Two carbon sockets, one for each detachable wing, end near the centreline of a small aircraft. Join them so that the bending of one wing balances that of the other.

Both sockets are 22 mm outside. Their axes lie 2.5 mm above the chord plane, sweep back by 22.8° and would cross on the centreline at station 373, counted aft from the nose. Each ends 17 mm short of the centreline.

In front is a 4 mm plywood bulkhead with its rear face at station 355; two M5 bolts come through it at x = ±31, 2.5 mm above the chord plane. Side walls stand at x = ±80.5; each socket passes through one and is bonded into it, and into a rib at the wing's root. A battery box below reaches up to 14 mm under the chord plane, and a parachute tub above comes down to 17 mm over it. Keep ahead of station 430.

In a 4 g pull-up each wing brings 163 N m of upward bending. Forty aircraft a year, one each; keep it light.

The height is the tight dimension: 31 mm between battery box and tub, with 22 mm sockets inside. I take 28 mm, which leaves about 3 mm of metal above and below each bore. The block is milled from 7075-T6 plate.

In plan it is a shallow V. Each arm is 30 mm wide and holds the last 60 mm of its socket in a 22.1 mm bore, for bonding. The bored arm has a section modulus of about 3,080 mm³, so 163 N m gives 53 MPa. With the sweep, 150 N m of this runs straight across the aircraft. Between the bores the middle is solid, 42 mm deep, and sees 27 MPa. 7075-T6 yields near 500 MPa, so there is strength to spare; 6061-T6, at about 275 MPa, would hold as well.

The bores stay separate, so each socket has a closed end. They are bored with the block set on an angle plate. The inner corners of the V are rounded to 10 mm for the cutter. Two M5 threads, 13 mm deep in the flat front face, hold the block to the bulkhead and stop short of the bores.

The sweep also leaves 63 N m from each wing that does not cancel: both wings pitch the block nose down. If the root ribs took none of it, the bolts and the side walls, 53 mm apart fore and aft, would take it with 1.2 kN at each bolt. That is 60 MPa on a 5 mm bolt in 4 mm plywood, close to what birch plywood bears. So the bolts alone are not enough: the front face must be glued to the bulkhead as well. Its 84 x 28 mm then carries the 2.4 kN at 1 MPa.

The part in CadQuery (millimetres):

```python
"""Centre block. Carries the wings' bending across the fuselage. x runs to the right, y forward from the nose (so y is minus the station), z up from the chord plane"""

import cadquery as cq

STUB = [(-60, 240, 685), (0, 210, 688), (60, 240, 685), (120, 303, 679), (170, 355, 674), (220, 386, 670), (275, 412, 667)]
SEAM_X, ROOT_LE, ROOT_CHORD = STUB[-1][0], STUB[-1][1], STUB[-1][2] - STUB[-1][1]
TIP_X, TIP_LE, TIP_CHORD = 1476, 947, 154
CREST = 0.3
SPAR_Z = 2.5
SOCKET_D = 22
SOCKET_FROM = -280
MAIN_FRAME = 351
MAIN_PLY = 4
BLOCK_HEIGHT, BLOCK_ARM, BLOCK_END, BLOCK_PAD, BLOCK_CROTCH, BLOCK_BOLT_X = 28, 15, -220, 42, 397, 31


def spot(x, station, z=0):
    return cq.Vector(x, -station, z)


def along(first, last):
    """A plane square to a spanwise line: x points forward, y up and z along the line."""
    way = (last - first).normalized()
    return cq.Plane(origin=first, xDir=cq.Vector(0, 0, 1).cross(way), normal=way)


def chord_line(part, z=0):
    return along(spot(SEAM_X, ROOT_LE + part * ROOT_CHORD, z), spot(TIP_X, TIP_LE + part * TIP_CHORD, z))


SPAR = chord_line(CREST, SPAR_Z)
BAY_FROM = MAIN_FRAME + MAIN_PLY
BLOCK_BOLT_DEPTH = 13


def block_outline():
    """The plan of the centre block; the crotch is rounded for the cutter."""
    front, rear = (SPAR.toWorldCoords((way * BLOCK_ARM, 0, BLOCK_END)) for way in (1, -1))
    crotch = rear + SPAR.zDir * ((-BLOCK_CROTCH - rear.y) / SPAR.zDir.y)
    right = [(crotch.x, crotch.y), (rear.x, rear.y), (front.x, front.y), (BLOCK_PAD, -BAY_FROM)]
    corners = cq.selectors.BoxSelector((-BLOCK_PAD, -BLOCK_CROTCH - 1, -1), (BLOCK_PAD, -BLOCK_CROTCH + 1, 1))
    return (
        cq.Sketch()
        .polygon([*right, *[(-x, y) for x, y in right[::-1]], right[0]])
        .vertices(corners)
        .fillet(10)
        .reset()
    )


socket = (
    cq.Workplane(SPAR)
    .workplane(offset=SOCKET_FROM)
    .circle((SOCKET_D + 0.1) / 2)
    .extrude(BLOCK_END + 1 - SOCKET_FROM)
)

centre = (
    cq.Workplane("XY", origin=(0, 0, SPAR_Z - BLOCK_HEIGHT / 2))
    .placeSketch(block_outline())
    .extrude(BLOCK_HEIGHT)
    .cut(socket)
    .cut(socket.mirror("YZ"))
    .copyWorkplane(cq.Workplane("ZX", origin=(0, -BAY_FROM, SPAR_Z)))
    .pushPoints([(0, BLOCK_BOLT_X), (0, -BLOCK_BOLT_X)])
    .hole(5, BLOCK_BOLT_DEPTH)
)

result = centre
```
